- Protects the front edge of a racing drone's floor plate when the drone, 0.76 kg with its load, flies nose first into gates or the ground.
- Datum: underside of the plate is z = 0; x left, y aft.
- The plate is 2 mm thick. Its front edge is straight at y = −82.8, its sides are at x = ±17.7, and its corners have a radius of 3.5 mm.
- Two M3 × 10 button screws at (±14.5, −79) come from below into posts on top of the plate, threaded 7.5 mm deep. The heads, 5.7 mm across and 1.65 mm high, must not scrape.
- Room: nothing above z = 2, where the posts and camera cage stand; ground at z = −6; stay ahead of y = −73.
- Outdoor use, dry, 0 to 40 °C.
- Needed: 3,000 a year, plus spares.

The part must take blows without cracking and be cheap to replace, so it is moulded in PA6, which is tough and wears slowly.

A lip as high as the plate wraps its front edge and corners. It is 4.2 mm thick in the middle, where a gate hits first, and thins to about 1.1 mm at the sides. A play of 0.25 mm lets it slip on.

The floor under the plate is 1.5 mm thick. The screws pass floor and plate and still enter the posts by 6.5 mm. Round each head stands a ring 1.8 mm deep, so the 1.65 mm head stays inside it. The rings end 3.3 mm below the plate and leave 2.7 mm to the ground.

The mould parts at the plate's underside, and the outside has 3° of draft both ways from there. The mould's gate is on the underside of the lip, in the middle, and is cut flush, out of the way of head-on knocks. The lip is the thickest part and must be fed first: from the rear edge the plastic would reach it through the 1.5 mm floor, which sets sooner and would leave voids where the blows land.

CAD program (CadQuery, mm):

```python
"""Nose bumper. z = 0 is the bottom plate's underside."""

import cadquery as cq

BOTTOM_T = 2
M3_CLEAR = 3.3
NOSE_POSTS = [(s * 14.5, -79) for s in (1, -1)]
NOSE_Y = -82.8
BOTTOM_OUTLINE = [(17.7, NOSE_Y, 3.5), (17.7, -72, 20), (17, -60, 40), (20.5, -40, 20), (33, -22, 5), (19.5, -8, 10), (19.5, 8, 10), (33, 21, 4), (24, 31, 4), (11, 23, 8)]
BUMPER_FLOOR, BUMPER_PLAY, BUMPER_FOOT, BUMPER_DRAFT = 1.5, 0.25, 1.8, 3
BUMPER_BEVEL = (15, 1.7, 1.3)  # half length, width and depth of the facets along the lip
BUMPER_OUTLINE = [(0, -87.3, 4), (19.1, -84.4, 4.5), (19.1, -73.5, 0.6), (9, -73.5, 2), (6, -78, 2)]


def outline(corners):
    """A sketch through corners (x, y, radius)."""
    points = [(x, y) for x, y, _ in corners]
    sketch = cq.Sketch().polygon(points + points[:1])
    for x, y, radius in corners:
        sketch = sketch.reset().vertices(cq.selectors.NearestToPointSelector((x, y, 0))).fillet(radius)
    return sketch.reset()


def about_y(half):
    """A half outline, mirrored about the y axis."""
    return half + [(-x, *rest) for x, *rest in reversed(half) if x]


shape = outline(about_y(BUMPER_OUTLINE))
(_, tip, _), (corner_x, corner_y, _), (length, wide, deep) = *BUMPER_OUTLINE[:2], BUMPER_BEVEL
facet = (
    cq.Workplane("YZ")
    .polyline([(tip, BOTTOM_T - deep), (tip + wide, BOTTOM_T), (tip, BOTTOM_T)])
    .close()
    .val()
)
floor = cq.Workplane("XY").placeSketch(shape).extrude(BUMPER_FLOOR, taper=BUMPER_DRAFT).mirror("XY")
plate = (
    cq.Workplane("XY")
    .add(outline(about_y(BOTTOM_OUTLINE)).wires().vals())
    .toPending()
    .offset2D(BUMPER_PLAY)
    .extrude(BOTTOM_T)
)
bumper = (
    cq.Workplane("XY")
    .placeSketch(shape)
    .extrude(BOTTOM_T, taper=BUMPER_DRAFT)
    .union(floor)
    .cut(plate)
)
for side in (1, -1):
    along = cq.Vector(side * corner_x, corner_y - tip, 0).normalized() * length
    bumper = bumper.cut(cq.Workplane(obj=cq.Solid.extrudeLinear(facet, [], along)))

# a guard ring round each screw head
foot_z = -BUMPER_FLOOR - BUMPER_FOOT
ring = (
    cq.Workplane("XZ")
    .polyline([(3.05, foot_z), (3.8, foot_z), (4, -BUMPER_FLOOR), (2.95, -BUMPER_FLOOR)])
    .close()
    .revolve(360, (0, 0, 0), (0, 1, 0))
)
for x, y in NOSE_POSTS:
    bumper = bumper.union(ring.translate((x, y, 0)))

result = bumper.pushPoints(NOSE_POSTS).hole(M3_CLEAR)
```
